The alternator end of a generator set rests on a steel cross bearer, and a foot under the round stator shell must pass about 1.5 kN (an estimate of the weight at this end) into it. Measured from the shaft's axis, the shell is a welded steel tube of 284 mm outside diameter, and the bearer's flat top lies 153 mm below, with 9 mm holes for M8 bolts 70 mm to each side; nuts have to be reached from above the bearer, and a cable bundle passes 105 mm out to one side. The foot becomes part of the shell before the shell's ends are machined, sees engine vibration and damp air, and is made 20,000 times a year.

A round shell has to stand on a flat bearer, with room for two nuts in between. I bend a U from 5 mm S235, which welds readily to the steel shell. It is pierced and blanked first, and painted with the shell.

The U is 200 mm wide outside, which keeps it 5 mm from the cables and puts the legs well apart against rocking. Its floor joins the legs, so the shell can't spread them. Along the shaft it is 48 mm long. The legs stand over the bearer and carry 1,500 / (2 × 5 × 48) = 3 MPa in compression. The bends have a 10 mm radius outside, so the floor bears 7.5 mm inward of the legs' middles, which adds up to 750 × 7.5 / (48 × 5² / 6) = 28 MPa of bending. S235 yields at 235 MPa.

The legs' tops are cut square. Their inner edges touch the shell, and the gap that opens outward by almost 5 mm takes the weld, so no curved cut is needed.

Over the 9 mm bolt holes there is 24 mm between floor and shell. An M8 flange nut is 8 mm high, so it goes in from the open ends.

The model, in build123d:

```python
"""Stator foot."""

import math
from build123d import *

BASIN_Z = 48
MOUNT_Y = (-197, 215)
MOUNT_Z = BASIN_Z
MOUNT_H = 24
BEARER_H = 25
FOOT_Z = MOUNT_Z + MOUNT_H + BEARER_H
STATOR_BOLT_X = 70
AXIS_Z = 250
SHELL_D = 284
SHELL_T = 5
WAYS = {"x": Vector(1, 0, 0), "y": Vector(0, 1, 0), "z": Vector(0, 0, 1)}


def across(axis, at):
    """The sketch plane square to an axis. Its (u, v) are (y, z) across x, (x, z) across y and (x, y) across z."""
    return {"x": Plane.YZ.offset(at), "y": Plane.XZ.offset(-at), "z": Plane.XY.offset(at)}[axis]


def rounded_path(points, radii, closed):
    """Lines through the points, with an arc of each radius in its corner."""
    edges, stops = [], []
    for k, (here, radius) in enumerate(zip(points, radii)):
        if not radius:
            stops.append((here, here))
            continue
        back, on = (points[k - 1] - here).normalized(), (points[(k + 1) % len(points)] - here).normalized()
        half = math.radians(back.get_angle(on)) / 2
        reach = radius / math.tan(half)
        stops.append((here + back * reach, here + (back + on).normalized() * (radius / math.sin(half) - radius), here + on * reach))
    for k, stop in enumerate(stops):
        if len(stop) == 3:
            edges.append(Edge.make_three_point_arc(*stop))
        following = stops[(k + 1) % len(stops)][0]
        if (closed or k + 1 < len(stops)) and (following - stop[-1]).length > 1e-6:
            edges.append(Edge.make_line(stop[-1], following))
    return Wire(edges)


def area_of(corners):
    return sum(a[0] * b[1] - b[0] * a[1] for a, b in zip(corners, [*corners[1:], corners[0]])) / 2


def outline(corners):
    corners = corners if area_of(corners) > 0 else corners[::-1]
    return Face(rounded_path([Vector(c[0], c[1]) for c in corners], [c[2] if len(c) > 2 else 0 for c in corners], True))


def discs(diameter, places=((0, 0),)):
    return [Pos(u, v) * Face(Wire.make_circle(diameter / 2)) for u, v in places]


def mitre(before, here, after, distance):
    """A corner moved to the left of its path, and whether the path turns left there."""
    a, b = (Vector(q[0] - p[0], q[1] - p[1]).normalized() for p, q in ((before or here, here if before else after), (here if after else before, after or here)))
    shift = Vector(-a.Y - b.Y, a.X + b.X) * (distance / (1 + a.dot(b)))
    return here[0] + shift.X, here[1] + shift.Y, a.cross(b).Z > 0


def folded(thickness, path):
    """The section of bent sheet that lies to the left of a path. The inside radius is one thickness unless a corner gives its own."""
    near, far = [], []
    for k, corner in enumerate(path):
        bend = 0 < k < len(path) - 1
        u, v, left = mitre(path[k - 1] if k else None, corner, path[k + 1] if k + 1 < len(path) else None, thickness)
        inside = corner[2] if len(corner) > 2 else thickness
        near.append((corner[0], corner[1], bend and inside + thickness * left))
        far.append((u, v, bend and inside + thickness * (not left)))
    return outline(near + far[::-1])


def pad(axis, start, end, sketch, mode=Mode.ADD, at=Location()):
    """Extrudes one face or several from start to end along an axis, in the frame at."""
    faces = [at * across(axis, start).location * face for face in (sketch if isinstance(sketch, list) else [sketch])]
    way = (at * Pos(WAYS[axis] * (end - start))).position - at.position
    extrude(faces, way.length, dir=way.normalized(), mode=mode)


def cut(axis, start, end, sketch, at=Location()):
    pad(axis, start, end, sketch, Mode.SUBTRACT, at)


half, thickness, floor = 100, SHELL_T, FOOT_Z - AXIS_Z
top = -math.sqrt((SHELL_D / 2) ** 2 - (half - thickness) ** 2)
with BuildPart() as part:
    pad("y", MOUNT_Y[1] - 24, MOUNT_Y[1] + 24, folded(thickness, [(-half, top), (-half, floor), (half, floor), (half, top)]))
    cut("z", floor, floor + thickness, discs(9, [(s * STATOR_BOLT_X, MOUNT_Y[1]) for s in (-1, 1)]))

result = part.part
```
